High on a stacker's fixed mast, a beam ties the two uprights together and carries an arm with the navigation scanner. Take x from the truck's middle, z from the floor, and y 0 at the front of two 8 mm foot plates that lie on the uprights. The plates span x 262 to 338 on each side and z 1,818 to 1,962. The arm needs a flat seat 112 ahead of them, with M8 threads at x ±45, z 1,887 and 1,932, and its back overhangs from z 1,965. Mast covers begin at x ±342. An aerial needs M5 threads in the seat's plane at (246, 1,885) and (286, 1,920), and two cable clips M4 at x -131 and -81, z 1,875. An off-centre load spreads the uprights with about 3 kN. The yearly need is 300.

One strip of S235, 12 thick, is laser-cut and bent into a U, 664 wide and 112 deep. Two bends replace two corner welds, and the ends meet the foot plates squarely. The width leaves 10 to each mast cover.

The 3 kN acts 114 from the strip's middle, so the front sees 0.34 kN m. The weakest section crosses two of the arm's holes: (98 − 16) × 12² / 6 = 1,970 mm³, hence about 174 MPa, below the steel's 235. The thickness also gives the M8 screws 12 of thread without nuts.

The front is 98 high, from z 1,860 to 1,958, and stays 7 under the arm's back. At the feet the legs drop by another 30, which lengthens each weld to 128. The bends have an inner radius of 30. Two further M4 holes stand at x 128.

The part in CadQuery (millimetres):

```python
"""Crossbeam. Ties the outer uprights together and carries the arm. Here the front of the foot plates is at y = 52, and the arm's seat at y = -60."""

import cadquery as cq

OUTER_X = 332
OUTER_Y = 60
BEAM_Y, BEAM_Z, BEAM_T, BEAM_R = -60, (1860, 1958), 12, 30
BEAM_FOOT_T = 8
ARM_SCREWS = [(x, z) for x in (-45, 45) for z in (1887, 1932)]
BEAM_HOLES = [(128, 1870), (128, 1905)]
ANTENNA_SCREWS = [(246, 1885), (286, 1920)]
CLIP_REACH = 14
BEAM_CLIPS, BEAM_CLIP_Z = (-131, -81), 1889


def front(y):
    """The upright plane at y that faces ahead, toward -y; its coordinates are x and z."""
    return cq.Workplane("XZ", origin=(0, y, 0))


def block(x, y, radius):
    """A block from y back to the ends of the feet, x to either side, with its front corners rounded."""
    return (
        cq.Workplane("XY", origin=(0, y, low - 30))
        .box(2 * x, end - y, high - low + 30, centered=(True, False, False))
        .edges("|Z and <Y")
        .fillet(radius)
    )


end, (low, high) = OUTER_Y - BEAM_FOOT_T, BEAM_Z
beam = block(OUTER_X, BEAM_Y, BEAM_R + BEAM_T).cut(block(OUTER_X - BEAM_T, BEAM_Y + BEAM_T, BEAM_R))

# Only the feet reach below the beam
below = (
    cq.Workplane("YZ")
    .moveTo(-100, low)
    .lineTo(20 - 28, low)
    .tangentArcPoint((20, low - 28), relative=False)
    .lineTo(20, low - 40)
    .lineTo(-100, low - 40)
    .close()
    .extrude(400, both=True)
)
beam = beam.cut(below)

for points, d in ((ARM_SCREWS, 8), (ANTENNA_SCREWS, 5), ([(x, BEAM_CLIP_Z - CLIP_REACH) for x in BEAM_CLIPS], 4), (BEAM_HOLES, 4)):
    beam = beam.cut(front(BEAM_Y).pushPoints(points).circle(d / 2).extrude(-(BEAM_T + 1)))

result = beam
```
